In the base of a factory robot, a flat steel plate shuts a hand hole in a cast iron wall, and this seal keeps dust and splashing water out of the connector box in which the plate lies, to IP54. The hole is 160 x 84 mm with corners of R20; round it the wall has a recess 178 x 102 mm with corners of R29 and 4 mm deep, left rough as cast, and six M6 screws outside the recess pull the plate against the wall. The plate comes off whenever the cables are changed, and 300 robots are built a year.

The rough floor of the recess decides the material. A thin sheet of solid rubber would bridge its hollows, and six screws couldn't press it into them. Soft closed-cell foam follows the surface at little force, and its closed cells don't soak up water.

The foam is 6 mm thick. With the plate down it is squeezed to the recess's 4 mm, a third of its thickness, which leaves 2 mm of spring to follow the casting. The plate stops on the wall, so the screws can't crush the foam further.

Its outline fills the recess and leaves the hole free: a closed ring 9 mm wide, held in place by the recess without glue. A ring in one piece has no joint to leak. It is cut from strip with a steel-rule die, a cheap tool that cuts both outlines in one stroke.

The part in build123d (millimetres):

```python
"""Gland gasket."""

from build123d import *

FOAM = 6
HAND_HOLE = (160, 84, 20)
FOAM_W = 9
FOAM_ROOM = (HAND_HOLE[0] + 2 * FOAM_W, HAND_HOLE[1] + 2 * FOAM_W, HAND_HOLE[2] + FOAM_W)

with BuildPart() as gasket:
    with BuildSketch():
        RectangleRounded(*FOAM_ROOM)
        RectangleRounded(*HAND_HOLE, mode=Mode.SUBTRACT)
    extrude(amount=FOAM)

result = gasket.part
```
